Design the body of a fanless servo motor. It holds the stator, joins two end brackets and sheds most of 150 W.

- Datum: front joint face and axis; Z to the rear, Y up. The rear joint is at Z 197.
- Bracket spigots, 8 long: 115.94 in front, 118.94 behind.
- Steel stator stack: 118.1 across, Z 34 to 149, put in from the rear. It must stay put at 15.2 N m and 70 K of rise; retaining compound is allowed. A 3 mm pin at the bottom, Z 146, clocks it.
- Four M6 bolts run the whole length at (56.5, 34) and its quarter turns. A 3 mm dowel enters each end at (25, -61).
- On top, centred at Z 171: a connector box on bare metal, feet 34 square, four M3 screws 27 apart. Beside them an M4 earth screw at Z 159.5 and a 16 mm lead hole at Z 175.
- Mounting screws with 13 mm heads sit at radius 72.5, on the diagonals.
- Well 145 square. 6,000 a year.

Everything that runs lengthwise suits one extruded section, so the frame is a sawn length of 6063-T6. It is a 129 tube with four arms, 130 over all, and the diagonals stay free for the mounting screws.

- The left and right sides have ten grooves each, 2 to 5 deep, for cooling; top and bottom have four each.
- The bolt channels are extruded 7.2 wide, which allows for the section's tolerance over an M6. They leave 3.3 of wall to the stator seat.
- The bore comes at 114.5 and is cut to 116, 118 and 119 from front to rear. The stack passes the 119 freely, enters the 118 with the frame hot, and stops on a 1 mm shoulder.
- Its 0.1 of interference is nearly gone at 70 K, so compound in the seat carries the torque.
- The dowel holes are 3.2, free on the pins.
- A land 34.4 square is milled 0.3 deep on top and masked from paint. Box and earth screw both meet bare metal there.

The model, in CadQuery:

```python
"""Frame. Z 0 is its front joint face; stations such as POWER_AT count from the motor's flange face, 14 further forward."""

import math
import cadquery as cq

SQUARE = 130
HALF = SQUARE / 2
ARM, TUBE_R = 79, 64.5  # the body's section: a tube with four arms
ROOT_R = 2
FRAME_FRONT = 14
FRAME_REAR = 211
TIE_AT = (56.5, 34)
TIE_CHANNEL = 7.2  # wide enough for the extrusion's tolerance
DOWEL_AT, DOWEL_D, DOWEL_DEPTH, DOWEL_SLIP = (25, -61), 3, 7, 3.2  # tight in the brackets, free in the frame
FRAME_L = FRAME_REAR - FRAME_FRONT
SIDE_GROOVES = [(1.5, 7, 2), (10, 15, 3.5), (18, 23, 5), (25, 30, 4.5), (32, 37.5, 3.2)]  # from, to, depth
TOP_GROOVES = [(28.5, 32.5, 3.2), (34.3, 37.7, 3.2)]  # the same underneath
FIN_R = 0.6
EXTRUDED_BORE, FRONT_SEAT, STATOR_SEAT, REAR_SEAT = 114.5, 116, 118, 119
LEAD_HOLE_AT, LEAD_HOLE = 189, 16
LAND_W = 34.4
LAND_R = 5.2
LAND_DEPTH = 0.3
EARTH_AT = 173.5
POWER_SHELL = (34.9, 27, 28.6, 24, 25.4)  # MS3102A18-10P, 1 1/8-18 UNEF
POWER_AT = 185
SHEET_T, STATOR_SHEETS, STACK_FRONT = 0.5, 230, 48
STACK_L = STATOR_SHEETS * SHEET_T
STACK_REAR = STACK_FRONT + STACK_L
GUIDE_PIN_AT = STACK_REAR - 3

FRAME_CONTOUR = [(REAR_SEAT / 2 + 0.8, FRAME_L + 0.5), (REAR_SEAT / 2, FRAME_L - 1.5), (REAR_SEAT / 2, STACK_REAR - FRAME_FRONT + 4), (STATOR_SEAT / 2, STACK_REAR - FRAME_FRONT + 2),
                 (STATOR_SEAT / 2, STACK_FRONT - FRAME_FRONT), (FRONT_SEAT / 2, STACK_FRONT - FRAME_FRONT), (FRONT_SEAT / 2, -1)]
FRAME_MOUTH_CONTOUR = [(FRONT_SEAT / 2 + 0.8, -0.5), (FRONT_SEAT / 2 - 1, 4)]


def bar(width, height, radius):
    """A rounded bar along the whole frame."""
    return cq.Workplane("XY").rect(width, height).extrude(FRAME_L).edges("|Z").fillet(radius)


def revolved(points):
    """A solid of revolution about Z, from corners (r, z)."""
    return cq.Workplane("XZ").polyline(points).close().revolve(360, (0, 0), (0, 1))


def at_root(edge):
    c = edge.Center()
    return abs(math.hypot(c.x, c.y) - TUBE_R) < 1e-3


def at_groove_mouth(edge):
    c = edge.Center()
    return abs(max(abs(c.x), abs(c.y)) - HALF) < 1e-4 and min(abs(c.x), abs(c.y)) < ARM / 2 - 1


def extrusion():
    """The extruded section: fins on the sides, a flat band above and below, and a bolt channel in each ear."""
    body = (
        cq.Workplane("XY")
        .circle(TUBE_R)
        .extrude(FRAME_L)
        .union(bar(SQUARE, ARM, FIN_R))
        .union(bar(ARM, SQUARE, FIN_R))
    )
    body = body.edges("|Z").filter(at_root).fillet(ROOT_R)
    for start, end, depth in SIDE_GROOVES:
        grooves = cq.Workplane("XY").rarray(SQUARE, start + end, 2, 2).rect(2 * depth, end - start)
        body = body.cut(grooves.extrude(FRAME_L).edges("|Z").fillet(1))
    for start, end, depth in TOP_GROOVES:
        grooves = cq.Workplane("XY").rarray(start + end, SQUARE, 2, 2).rect(end - start, 2 * depth)
        body = body.cut(grooves.extrude(FRAME_L).edges("|Z").fillet(1))
    body = body.edges("|Z").filter(at_groove_mouth).fillet(FIN_R)
    channels = (
        cq.Workplane("XY")
        .circle(EXTRUDED_BORE / 2)
        .rarray(2 * TIE_AT[0], 2 * TIE_AT[1], 2, 2)
        .circle(TIE_CHANNEL / 2)
        .extrude(FRAME_L)
    )
    more_channels = (
        cq.Workplane("XY")
        .rarray(2 * TIE_AT[1], 2 * TIE_AT[0], 2, 2)
        .circle(TIE_CHANNEL / 2)
        .extrude(FRAME_L)
    )
    return body.cut(channels).cut(more_channels)


frame = (
    extrusion()
    .cut(revolved(FRAME_CONTOUR + [(0, -1), (0, FRAME_CONTOUR[0][1])]))
    .cut(revolved(FRAME_MOUTH_CONTOUR + [(FRAME_MOUTH_CONTOUR[1][0], FRAME_MOUTH_CONTOUR[0][1])]))
)

POWER_ORIGIN = (0, HALF, POWER_AT - FRAME_FRONT)
land = (
    cq.Workplane("XZ", origin=POWER_ORIGIN)
    .rect(LAND_W, LAND_W)
    .extrude(LAND_DEPTH)
    .edges("|Y")
    .fillet(LAND_R)
)
power_holes = (
    cq.Workplane("XZ", origin=POWER_ORIGIN)
    .moveTo(0, LEAD_HOLE_AT - POWER_AT)
    .circle(LEAD_HOLE / 2)
    .moveTo(0, EARTH_AT - POWER_AT)
    .circle(4 / 2)  # M4
    .rarray(POWER_SHELL[1], POWER_SHELL[1], 2, 2)
    .circle(3 / 2)  # M3
    .extrude(HALF / 4)
)
guide_pin_hole = (  # reamed for the guide pin
    cq.Workplane("XZ", origin=(0, -HALF, GUIDE_PIN_AT - FRAME_FRONT))
    .circle(DOWEL_D / 2)
    .extrude(-HALF / 4)
)
dowel_holes = (
    cq.Workplane("XY")
    .pushPoints([(*DOWEL_AT, 0), (*DOWEL_AT, FRAME_L)])
    .cylinder(2 * DOWEL_DEPTH, DOWEL_SLIP / 2)
)

result = frame.cut(land).cut(power_holes).cut(guide_pin_hole).cut(dowel_holes)
```
